The radio receiver and controls of a workshop cart sit in a housing that is pushed into the cart's front plate. This brief covers its body, without door or sealing rim. 120 a year.

Datum: the middle of its back, seen from the front; x right, y up, z forward.

- The front plate's opening is 404 x 244 mm, crossed at mid-height by a slot 650 x 115 mm, through which the lamp and the charging socket pass and are reached; the plate's outer face is at z 135. The body's edge stands 5 to 10 mm proud.
- Behind the back: M8 threads at x ±172, y ±85.
- Equipment plate: on four M4 stand-offs (7.1 mm seats), x ±150, y 95 and -61.
- Four M20 cable glands in the back: y -88; x -50, -10, 30, 123.
- Left wall: 22 mm lamp stem, z 85. Right wall: charging socket, z 52, 25.4 mm body, two M5 clinch nuts at y ±38.
- Floor: M6 aerial at x -185, z 30; M8 door-stay peg at x 20, z 112.
- Dust and drips must stay out.

A box with one open side and holes in four of its five faces is easiest to make as one folded pan. All its holes are laser cut in the flat blank, so no drilling follows. The sheet is 2 mm DC01, folded with a 2 mm inside radius. At 120 a year this avoids a drawing tool.

The body is 400 x 240 mm, which leaves 2 mm all round in the opening, save where the slot runs on to both sides. It is 142 mm deep, so its edge stands 7 mm in front of the plate and the rim can be welded on there. The walls meet edge to edge with a narrow gap; these corners are TIG welded shut before powder coating, to keep dust and drips out.

Gland holes are 20.3 mm and bolt holes 9 mm. The lamp gets 22.3 mm, the aerial 6.5 mm, and the clinch nuts 6.4 mm. The holes keep clear of the bends: the glands' edges lie 18 mm from the bend at the floor, and the aerial's about 23 mm from that same bend, on its other side.

The part in CadQuery (millimetres):

```python
"""Box."""

import cadquery as cq

SIDES = (1, -1)  # right, left
CLEAR = {3: 3.2, 4: 4.5, 5: 5.5, 6: 6.6, 8: 9, 10: 11, 12: 13.5, 16: 17.5, 20: 22}  # clearance holes by thread
LENGTH = 3000
PLATE = 10
BEAM_W = 65
BAY = 440
CASTER_BAY = -1070
HANGER_X = 172
BOX_W, BOX_H, SHEET, SHEET_BEND, CORNER_GAP = 400, 240, 2, 2, 0.4
BOX_BACK = CASTER_BAY - BAY / 2 - BEAM_W - PLATE
DOOR_FRONT = LENGTH / 2 + 30
DOOR_DEPTH = 18
DOOR_GAP = 3
DOOR_FACE = DOOR_FRONT + BOX_BACK
BOX_DEPTH = DOOR_FACE - DOOR_DEPTH - DOOR_GAP - SHEET
STAY_PEG = (20, 112)
PANEL_HOLE = 22.3  # IEC 60947-5-1 hole for 22 mm devices
BOX_BOLT_Y = 85
GLAND_Y, GLAND_X = -88, {"drives": -50, "rear": -10, "switchgear": 30, "supply": 123}
GLAND_PLAY = 0.3
LAMP_Z = 85
SOCKET_Z = 52
SOCKET_HOLE = 26
SOCKET_SCREWS = 76
AERIAL_X, AERIAL_Z, AERIAL_HOLE = -185, 30, 6.5  # the aerial hangs from the box's floor, and reaches below the front plate's edge
STANDOFF_D = {3: 4.2, 4: 7.1}
CLINCH = (6.4, 8.7, 2)  # self-clinching nut M5: shank, body, height
BACK_PLATE_Y = 17
BACK_PLATE_HOLES = (300, 156)


def grid(across, along):
    """The four corners of a hole pattern."""
    return [(i * across / 2, j * along / 2) for i in SIDES for j in SIDES]


def channel(plane, width, depth):
    """The section of a U that stands on z = 0."""
    root = SHEET + SHEET_BEND
    w = width / 2
    return (
        cq.Workplane(plane)
        .moveTo(-w, depth)
        .lineTo(-w, root)
        .tangentArcPoint((-w + root, 0), relative=False)
        .lineTo(w - root, 0)
        .tangentArcPoint((w, root), relative=False)
        .lineTo(w, depth)
        .lineTo(w - SHEET, depth)
        .lineTo(w - SHEET, root)
        .tangentArcPoint((w - root, SHEET), relative=False)
        .lineTo(-w + root, SHEET)
        .tangentArcPoint((-w + SHEET, root), relative=False)
        .lineTo(-w + SHEET, depth)
        .close()
    )


def pan(width, height, depth):
    """Four walls folded up from the sheet, meeting edge to edge."""
    root = SHEET + SHEET_BEND
    part = cq.Workplane("XY")  # its corners are TIG welded shut before coating; drawn as folded
    for plane, size, other in (("XZ", width, height), ("YZ", height, width)):
        folded = channel(plane, size, depth).extrude(other / 2 - root, both=True)
        walls = (
            cq.Workplane(plane)
            .pushPoints([(s * (size - SHEET) / 2, (depth + root) / 2) for s in SIDES])
            .rect(SHEET, depth - root)
            .extrude(other / 2 - SHEET - CORNER_GAP / 2, both=True)
        )
        part = part.add(folded) if not part.solids().vals() else part.union(folded)
        part = part.union(walls)
    return part


BOX_BOLTS = grid(2 * HANGER_X, 2 * BOX_BOLT_Y)
BACK_PLATE_POSTS = [(x, y + BACK_PLATE_Y) for x, y in grid(*BACK_PLATE_HOLES)]
BACK_HOLES = [([(x, GLAND_Y) for x in GLAND_X.values()], 20 + GLAND_PLAY), (BOX_BOLTS, CLEAR[8]), (BACK_PLATE_POSTS, STANDOFF_D[4])]
WALL_HOLES = [  # side, y, z, diameter
    (-1, 0, LAMP_Z, PANEL_HOLE), (1, 0, SOCKET_Z, SOCKET_HOLE),
    *[(1, s * SOCKET_SCREWS / 2, SOCKET_Z, CLINCH[0]) for s in SIDES],
]
FLOOR_HOLES = [(*STAY_PEG, CLEAR[8]), (AERIAL_X, AERIAL_Z, AERIAL_HOLE)]  # x, z, diameter

box = pan(BOX_W, BOX_H, BOX_DEPTH)
for points, d in BACK_HOLES:
    box = box.cut(cq.Workplane("XY").pushPoints(points).circle(d / 2).extrude(SHEET))
for s, y, z, d in WALL_HOLES:
    box = box.cut(cq.Workplane("YZ", origin=(s * BOX_W / 2, y, z)).circle(d / 2).extrude(-s * SHEET))
for x, z, d in FLOOR_HOLES:
    box = box.cut(cq.Workplane("XZ", origin=(x, -BOX_H / 2, z)).circle(d / 2).extrude(-SHEET))

result = box
```
